A battery plug leaves a cleaning drone through a notch in its cover. Water must not follow it in.

Datum: on the deck, at the middle of the power module's rear face; x across, y up, z away from the module.
- Module face: 44 wide and 20 high, of which 38 x 19 is flat, up from the deck; the rest is rounded or chamfered edge. The plug's socket in it is 28 x 12, centred at y = 10.
- Floor at y = 0: the deck out to z = 0.5, then a foam gasket out to z = 5.4, with nothing under it.
- Plug: 30 x 14 with rounded corners, centred at y = 10. It is pushed in and pulled out by hand at each battery change.
- Cover notch: 34 wide, its top at y = 19. The cover is lowered from above. Its wall leans, and lies between z = 1.5 and z = 5.5.
- Strong water jets, detergent; the whole drone is to reach IP56.
- Yearly need: 100.

Between plug and notch there are 2 mm at the sides and top and 3 mm below. A soft ring that is larger than this gap can fill it, and still lets the plug slide. I laser-cut it from closed-cell foam sheet, which needs no tool for 100 a year, and bond it to the module's flat face so that it stays when the plug is pulled.

It is 35.4 mm wide and 19.7 high, so the cover presses 0.7 mm into each side and the top. The opening is 29.3 x 12.65 mm, smaller than the plug all round. The 3 mm walls at the sides and top are thus squeezed by about a third. With the same 0.35 mm below, the plug would squeeze a 3.35 mm wall by only a tenth, and by less where the soft gasket gives way, which can't be relied on to keep a strong jet out. The opening's lower edge therefore lies at y = 4, level with the socket's edge: the plug presses 1 mm into a 4 mm wall, a quarter where the floor is firm. The brief's deck is firm only for the first 0.5 mm, so I ask its designer for a tongue under the plug, 32 mm wide and out to z = 5.4, and the gasket's designer to cut the gasket away for it. Neither is made yet. Until both are, the wall below the plug rests mostly on the soft gasket, and can't be relied on to keep a strong jet out. The seal's foot is then bonded to the tongue and to the gasket beside it, so that no water passes under it. The glue on the module's face stops at the plug's outline, which is at y = 3 below the socket, so that the foam inside it can give way and the plug goes fully home. Below the plug is still the place to watch in a spray test.

The 6 mm thickness covers the whole band in which the leaning wall lies.

CAD program (CadQuery, mm):

```python
"""Plug seal."""

import cadquery as cq

SQUEEZE = 0.7  # foam seals are drawn free, so far into what presses them
REAR_Z = 370
BLOCK_H = 32
SHELF_Z = REAR_Z - BLOCK_H / 2  # top of the middle deck
PLUG_NOTCH = 34
PLUG_NOTCH_Z = 373
PLUG_SEAL_T = 6
POWER = (44, 50, 20)
PLUG = (30, 14)
OPENING_FOOT = 4  # level with the socket's edge, so that the plug presses 1 mm into the wall below it
OPENING_TOP = (POWER[2] + PLUG[1] - SQUEEZE) / 2

opening = (
    cq.Workplane("XY")
    .center(0, (OPENING_FOOT + OPENING_TOP) / 2)
    .rect(PLUG[0] - SQUEEZE, OPENING_TOP - OPENING_FOOT)
    .extrude(PLUG_SEAL_T)
    .edges("|Z")
    .fillet(4)
)

seal = (
    cq.Workplane("XY")
    .box(
        PLUG_NOTCH + 2 * SQUEEZE,
        PLUG_NOTCH_Z + SQUEEZE - SHELF_Z,
        PLUG_SEAL_T,
        centered=(True, False, False),
    )
    .cut(opening)
)

result = seal
```
